- Closes the gap where a drone's round arm enters the thin plastic skirt of its hub, against rain.
- Datum: the arm's axis. x runs outward, with x = 0 lying 975 mm inward of the rotor; z is up.
- The arm is a tube of 44.9 mm. It must slide through for service.
- The skirt has a 48 mm hole round the axis. Its flat outside crosses the axis at x = 205.5. The face's normal is turned 3.3° toward −y, and the face leans out by 1° at the top.
- That flat ends at y = +33, where a rounded corner begins; toward −y it runs past −90. It spans z = −43 to +53.
- A bought O-ring, 44 mm bore and 3 mm cord, seals on the tube.
- The arm's hinge needs everything beyond x = 340.
- No load but handling. 200 a year, outdoors.

The collar has to be glued to a thin skirt, so it flares to a foot of 82 × 76 mm. Less the skirt's hole, that gives about 31 cm² for the adhesive. Centred on the arm, the foot would run over the skirt's corner at y = +33. I shift it 9 mm toward −y, so it ends at +32 and stays on the flat. Its back is cut to the skirt's own slanted surface.

From there it tapers to a round end of 51 mm at x = 260. The bore is 45.6 mm, which lets the tube slide. A groove 4 mm wide and 49.7 mm across holds the O-ring; the 2.4 mm left beside the tube squeezes the 3 mm cord by a fifth. About 3 mm of wall remains round the groove.

An offset flare with an inner groove would need a mould with cores. At 200 a year I print it in PA12.

The model, in CadQuery:

```python
"""Left arm collar."""

import math
import cadquery as cq

ROTOR_R = 975
ARM_ANGLE = 300
ARM_TOE = -1.5  # about the motor, which keeps the slanted arm clear of the hub's corners
TUBE_D = 45
HUB_X, HUB_Y, HUB_FRONT, HUB_SIDE, HUB_CORNER = 203, 188, 90, 118, 10
SKIRT_LOW = -43.5
SKIRT_TOP = 53
SKIRT_DRAFT = 1
COLLAR_ROWS = ((196, 9, 41, 38), (211, 9, 41, 38), (215, 5, 35, 33), (222, 1, 29.5, 29), (236, 0, 27, 27), (260, 0, 25.5, 25.5))  # along the arm, aside, half width, half height
COLLAR_PLAY = 0.6
SEAL_GROOVE = (49.7, 4)
SEAL_X = 225


def polar(r, degrees):
    return r * math.cos(math.radians(degrees)), r * math.sin(math.radians(degrees))


def skirt_at(z):
    """How far the skirt's outside lies beyond the hub's plan."""
    return (z - SKIRT_TOP) * math.tan(math.radians(SKIRT_DRAFT))


SPOKE = (
    cq.Location((*polar(ROTOR_R, ARM_ANGLE), 0))
    * cq.Location((0, 0, 0), (0, 0, 1), ARM_ANGLE + ARM_TOE)
    * cq.Location((-ROTOR_R, 0, 0))
)  # on the hub


def octagon(grow, z):
    """The hub's plan, grown all round."""
    slant = math.atan2(HUB_Y - HUB_SIDE, HUB_X - HUB_FRONT)
    x1, y1 = HUB_X + grow, HUB_SIDE + grow * math.tan(math.pi / 4 - slant / 2)
    x2, y2 = HUB_FRONT + grow * math.tan(slant / 2), HUB_Y + grow
    half = [(x1, y1), (x2, y2), (-x2, y2), (-x1, y1)]
    points = half + [(-x, -y) for x, y in half]
    wire = cq.Wire.makePolygon([cq.Vector(x, y, z) for x, y in points], close=True)
    return wire.fillet2D(HUB_CORNER + grow, wire.Vertices())


def skirt_body(low, top):
    """All that lies within the skirt's outside."""
    return cq.Solid.makeLoft([octagon(skirt_at(z), z) for z in (low, top)], True)


def make_right_collar():
    """The flared sleeve round the front right arm, and round the one opposite; x runs along the arm."""
    # a piece of its own, as a formed skirt can't flare sideways
    rows = [
        cq.Workplane("YZ", origin=(x, y, 0)).ellipse(a, b + 0.01 * (a == b)).val()
        for x, y, a, b in COLLAR_ROWS
    ]
    skirt = skirt_body(2 * SKIRT_LOW, SKIRT_TOP).moved(SPOKE.inverse)
    bore = cq.Workplane("YZ", origin=(HUB_SIDE, 0, 0)).circle((TUBE_D + COLLAR_PLAY) / 2).extrude(HUB_X)
    groove_d, groove_w = SEAL_GROOVE
    groove = cq.Workplane("YZ", origin=(SEAL_X - groove_w / 2, 0, 0)).circle(groove_d / 2).extrude(groove_w)
    return (
        cq.Workplane(obj=cq.Solid.makeLoft(rows, True))
        .cut(cq.Workplane(obj=skirt))
        .cut(bore)
        .cut(groove)
    )


def make_left_collar():
    return make_right_collar().mirror("XZ")


result = make_left_collar()
```
